This part seats a cordless vacuum lifter on a lifting frame and passes its suction to a hose. Take the lifter's middle as datum, Y along its length. The lifter is 299 x 184 mm; its oval seal is 293 x 178 mm outside, with a lip 149 mm apart across the width, and needs a flat, airtight face. Four lock blocks, 38 wide and 42 long, point outward at 38° from X, their inner faces 56 mm from the points (±20.8, ±87.7); each takes four M4 screws, 11 and 31 mm from that face and 13 mm to either side. Below, a 40 mm slotted crossbar runs along Y and is clamped by 28 mm knobs with M6 studs. A G1/8 swivel fitting screws in from below. Vacuum reaches 80 kPa, outdoors. Quantity: 2,000 a year.

Airtightness decides the layout: the only hole inside the seal is the G1/8 port, at (45, 33), where its fitting clears the crossbar. The two 6.6 mm knob holes are at Y = ±168, which leaves 4.5 mm between knob and lifter. A plate of 252 x 372 mm with R30 corners then holds the blocks too.

Thickness follows from the vacuum. Taken as a strip across the 149 mm between lips, 4.76 mm aluminium sees 59 MPa at 80 kPa and bows about 0.7 mm; 3 mm would bow 2.9 mm. The same thickness gives the M4 screws more than one diameter of thread, and the port about five turns.

5052-H32 sheet is laser cut, then drilled and tapped in a jig. Brushing smooths the seal's land before black anodising.

CAD program (FreeCAD, mm):

```python
"""Dock plate."""

import math

import FreeCAD as App
import Part
from FreeCAD import Vector

M6_CLEAR = 6.6
PLATE_T = 4.76
G18 = 9.73
DOCK_W = 252
DOCK_L = 372
DOCK_R = 30
DOCK_KNOB = 168
DOCK_PORT = (45, 33)
BLOCK_ANGLE, BLOCK_AT = 38, 56  # on a radius of the lifter's corner, which it locates with room for the nylon to swell
BLOCK_SCREWS = [(x, y) for x in (11, 31) for y in (-13, 13)]
LIFTER_L, LIFTER_W = 299, 184
SIDE_R, END_R, CORNER_R = 300, 90, 55


def lifter_corner():
    """The centre of the corner arc that joins the side and end arcs of the lifter's outline."""
    a, b = Vector(LIFTER_W / 2 - SIDE_R, 0, 0), Vector(0, LIFTER_L / 2 - END_R, 0)
    ra, rb, apart, way = SIDE_R - CORNER_R, END_R - CORNER_R, (b - a).Length, (b - a).normalize()
    along = (ra**2 - rb**2 + apart**2) / (2 * apart)
    return a + way * along + Vector(-way.y, way.x, 0) * math.sqrt(ra**2 - along**2)


CORNER = lifter_corner()
BLOCK_PLACES = [
    App.Placement(
        Vector(sx * CORNER.x, sy * CORNER.y, 0),
        App.Rotation(Vector(0, 0, 1), 90 - sx * (90 - sy * BLOCK_ANGLE)),
    )
    for sy in (-1, 1)
    for sx in (-1, 1)
]
DOCK_THREADS = [place.multVec(Vector(BLOCK_AT + x, y, 0)) for place in BLOCK_PLACES for x, y in BLOCK_SCREWS]

plate = Part.makeBox(DOCK_W, DOCK_L, PLATE_T, Vector(-DOCK_W / 2, -DOCK_L / 2, 0))
plate = plate.makeFillet(DOCK_R, [e for e in plate.Edges if e.BoundBox.ZLength > PLATE_T / 2])

holes = [Part.makeCylinder(M6_CLEAR / 2, PLATE_T + 2, Vector(0, y, -1)) for y in (-DOCK_KNOB, DOCK_KNOB)]
holes += [Part.makeCylinder(2, PLATE_T + 2, Vector(p.x, p.y, -1)) for p in DOCK_THREADS]  # M4
holes.append(Part.makeCylinder(G18 / 2, PLATE_T + 2, Vector(*DOCK_PORT, -1)))

result = plate.cut(holes)
Part.show(result)
```
